Needed: the back half of a robot's head, 1,000 a year. It closes against the face at the plane x = 15 (x forward from the neck axis, z up from the trunk's top plate), where the outline is 42 mm wide at z = 44 and the crown stands at z = 48.5. Two 2 × 14 mm tapping screws, heads 3.5 mm across, go in from behind at y = ±13.6, z = 34.2. They bite into the face's bosses, which begin at x = 22.5. The head's servo stands between the halves, its back end at x = −9.5 and its top at z = 40.3, and must not shift when the robot falls. Its ribbon and four thin eye wires leave the head backward and hang in loops while the head turns 90° each way.

The wires decide the form. The shell is a cap with cheeks, open below and behind, and its crown runs back to a peak at about x = −25. The loops leave under that peak and swing freely.

It is moulded in ABS with a 1.4 mm wall, to match a curved face. The screw heads sink into wells whose floor is at x = 13. From there the 14 mm screw reaches x = 27, so it holds over 4.5 mm in the face's boss. Hollow posts run forward from the seam to x = 22.5 and bridge the distance, so the face can keep short, thin bosses. The wells lean into the side walls and leave no slit beside them.

Two stepped ribs under the crown stop the servo's back end, with 0.05 mm of play, and its top. Their seat stays sharp to fit the case; the room's other corners are rounded.

The model, in CadQuery:

```python
"""Rear head shell."""

import math
import cadquery as cq

SERVO_H = 35.6
SERVO_NEAR = 9.5  # output axis to the near end
SERVO_TOP = SERVO_H / 2
SILVER = 1.5
CLEAR = 2.2
YOKE_OUT = 24
YOKE_IN = YOKE_OUT - SILVER
BOSS_BORE = 4.4
BLEND, INNER_BLEND = 1, 0.5
ROOT = 0.4
HEAD_WALL = 1.4
SEAM_X = 15
CROWN_Z = 48.5
CROWN_R = 61
PEAK_R = 140
HEAD_LOW, HEAD_HIGH, HEAD_TAPER = 2, 49, 7.6
SKULL_HIGH = [(SEAM_X, 21.7), (-5, 18.7), (-27, 10.5)]
SKULL_SIDE = [(SEAM_X, 5.6), (-2.8, 7.2), (-7.5, 15), (-0.6, 19.3), (-4.2, 25.8), (-21.2, 33.3), (-28, 49)]
HEAD_SCREW = (13.6, 34.2)
HEAD_BOSS_D = 3.8
HEAD_BOSS_X = 22.5
HEAD_COVE, HEAD_WELL_D, HEAD_WELL_LEAN = HEAD_WALL / 2, 6.5, 30  # the rear shell's inside corners, the outside of its screw wells at the seam, and the lean of their flanks
HEAD_SERVO = YOKE_IN - SERVO_TOP


def sin(angle):
    return math.sin(math.radians(angle))


def cos(angle):
    return math.cos(math.radians(angle))


def tan(angle):
    return math.tan(math.radians(angle))


def turned(point, angle):
    """A point turned round the origin."""
    u, v = point
    return (u * cos(angle) - v * sin(angle), u * sin(angle) + v * cos(angle))


def either_side(points):
    return [(k * y, z) for y, z in points for k in (1, -1)]


def drafted(y, z, width, height, x0, x1, angle=1.0):
    """A prism along X on a rectangle centred on (y, z) at x0, which narrows toward x1."""
    less = 2 * (x1 - x0) * tan(angle)
    return (
        cq.Workplane("YZ", origin=(x0, y, z))
        .rect(width, height)
        .workplane(offset=x1 - x0)
        .rect(width - less, height - less)
        .loft(ruled=True)
    )


def peg(y, z, x0, x1, d0, d1):
    """A cone along X."""
    return cq.Workplane(obj=cq.Solid.makeCone(d0 / 2, d1 / 2, abs(x1 - x0), cq.Vector(x0, y, z), cq.Vector(x1 - x0, 0, 0)))


def well(y, z, x0, x1, d0, d1):
    """The room for a screw's head: a cone along X whose floor, at x0, has a round corner."""
    return peg(y, z, x0, x1, d0, d1).edges(">X").fillet(ROOT)


def sharp_edges(body):
    """The sharp ridges of a solid. The ridges of the room in a shell are the shell's inside corners."""
    solid = body.solids().val()
    sides = {}
    for face in solid.Faces():
        for edge in face.Edges():
            sides.setdefault(edge, []).append(face.normalAt(edge.positionAt(0.5)).normalized())
    ridges = []
    for edge, normals in sides.items():
        if len(normals) == 2 and normals[0].cross(normals[1]).Length > sin(15):
            # a small step out of one face and back behind the other leaves the solid only at a ridge
            if not solid.isInside(edge.positionAt(0.5) + (normals[0] - normals[1]) * 0.02):
                ridges.append(edge)
    return ridges


def across(points, half=60):
    """An (x, z) outline drawn right across."""
    return cq.Workplane("XZ").polyline(points).close().extrude(half, both=True)


def tied_bosses(screw, x0, x1, d, angle, lean=0):
    """A pair of bosses, d across at x0 and drafted by angle. Their flanks close in by lean and run into the side walls, which leaves no slit there"""
    y, z = screw
    sections = []
    for x, across_x in ((x0, d), (x1, d + 2 * abs(x1 - x0) * tan(angle))):
        touch = turned((0, across_x / 2), -lean)
        end = turned((0.75 * across_x, across_x / 2), -lean)
        sections.append(
            cq.Workplane(cq.Plane(origin=(x, y, z), xDir=(0, 1, 0), normal=(x1 - x0, 0, 0)))
            .moveTo(*touch)
            .threePointArc((-across_x / 2, 0), (touch[0], -touch[1]))
            .lineTo(end[0], -end[1])
            .lineTo(*end)
            .close()
            .val()
        )
    boss = cq.Workplane(obj=cq.Solid.makeLoft(sections, True))
    return [boss, boss.mirror("XZ")]


def crown(end, radius, wall):
    """The domed top of one head shell, which falls from the seam toward x = end."""
    way = math.copysign(1, end - SEAM_X)
    drop = lambda x: ((abs(x - SEAM_X) + 1) ** 2 - 1) / (2 * radius) if (x - SEAM_X) * way > 0 else 0
    ridge = [(x, CROWN_Z - wall - drop(x)) for x in (SEAM_X, (SEAM_X + end) / 2, end)]
    centre = CROWN_Z - CROWN_R
    return (
        cq.Workplane("XZ")
        .moveTo(*ridge[0])
        .threePointArc(ridge[1], ridge[2])
        .lineTo(end, centre)
        .lineTo(SEAM_X, centre)
        .close()
        .revolve(360, (0, centre, 0), (1, centre, 0))
    )


def skull_block(wall):
    """The rear shell's cheeks and crown, drawn in by a wall."""
    sections = []
    for z, less in ((HEAD_LOW, HEAD_TAPER + wall), (HEAD_HIGH, wall)):
        left = [(x, y - less) for x, y in SKULL_HIGH]
        right = [(x, -y) for x, y in left]
        sections.append(
            cq.Workplane("XY", origin=(0, 0, z))
            .moveTo(*left[0])
            .threePointArc(left[1], left[2])
            .lineTo(*right[2])
            .threePointArc(right[1], right[0])
            .close()
            .val()
        )
    return cq.Workplane(obj=cq.Solid.makeLoft(sections, True)).intersect(crown(-30, PEAK_R, wall))


def skull_side(wall):
    """The rear shell from the side, with the wall of its peak drawn in. It ends with the nape, the peak and the top of the seam."""
    *open_edge, nape, peak = SKULL_SIDE
    shift, rise = 1.1 * wall, (open_edge[-1][1] - nape[1]) / (open_edge[-1][0] - nape[0])
    return [*open_edge, (nape[0] + 1.2 * shift, nape[1] + 1.2 * shift * rise), (peak[0] + shift, peak[1]), (SEAM_X, peak[1])]


def skull_body():
    """The rear shell's outside: open below and behind, under the peak."""
    nape_z = SKULL_SIDE[-2][1]
    return (
        skull_block(0)
        .intersect(across(skull_side(0)))
        .edges()
        .filter(lambda edge: edge.positionAt(0.5).x < SEAM_X - 1 and edge.positionAt(0.5).z > nape_z + 1)
        .fillet(BLEND)
    )


def skull_room():
    """The room inside the rear shell, round its bosses and the two stepped ribs that hold the servo, with its corners rounded"""
    top, (*_, nape, peak, seam) = HEAD_SERVO + SERVO_H + 0.05, skull_side(HEAD_WALL)
    foot = (nape[0] + (nape[0] - peak[0]) * nape[1] / (peak[1] - nape[1]), 0)

    def corner(edge):
        at = edge.positionAt(0.5)
        return at.x < SEAM_X - 0.1 and at.z > HEAD_LOW + 1 and math.hypot(at.x + SERVO_NEAR, at.z - top) > 1  # the servo's seat stays sharp

    room = skull_block(HEAD_WALL).intersect(across([foot, peak, seam, (SEAM_X, 0)]))
    for low, tip in ((top - 0.3, 0), (top - 6, -SERVO_NEAR - 0.05)):
        for k in (1, -1):
            room = room.cut(drafted(k * 6, (low + 55) / 2, 1.8, 55 - low, -30, tip, 0.6))
    room = room.newObject([edge for edge in sharp_edges(room) if corner(edge)]).fillet(HEAD_COVE)
    for boss in tied_bosses(HEAD_SCREW, SEAM_X, -30, HEAD_WELL_D, 1.15, HEAD_WELL_LEAN):
        room = room.cut(boss)
    return room.newObject([edge for edge in sharp_edges(room) if corner(edge)]).fillet(INNER_BLEND)


def make_rear_head_shell():
    screws = either_side([HEAD_SCREW])
    root_d = HEAD_BOSS_D + 0.8
    shell = skull_body().cut(skull_room())
    for y, z in screws:
        shell = shell.union(peg(y, z, SEAM_X, HEAD_BOSS_X, root_d, HEAD_BOSS_D + 0.6))
    shell = (
        shell.edges("%CIRCLE")
        .filter(lambda edge: abs(edge.positionAt(0.5).x - SEAM_X) < 0.01 and abs(edge.radius() - root_d / 2) < 0.01)
        .fillet(ROOT)
    )
    for y, z in screws:
        shell = shell.cut(well(y, z, SEAM_X - 2, -30, BOSS_BORE, BOSS_BORE + 1.8))
    for y, z in screws:
        shell = shell.cut(peg(y, z, SEAM_X - 3, HEAD_BOSS_X, CLEAR, CLEAR + 0.2))
    return shell


result = make_rear_head_shell()
```
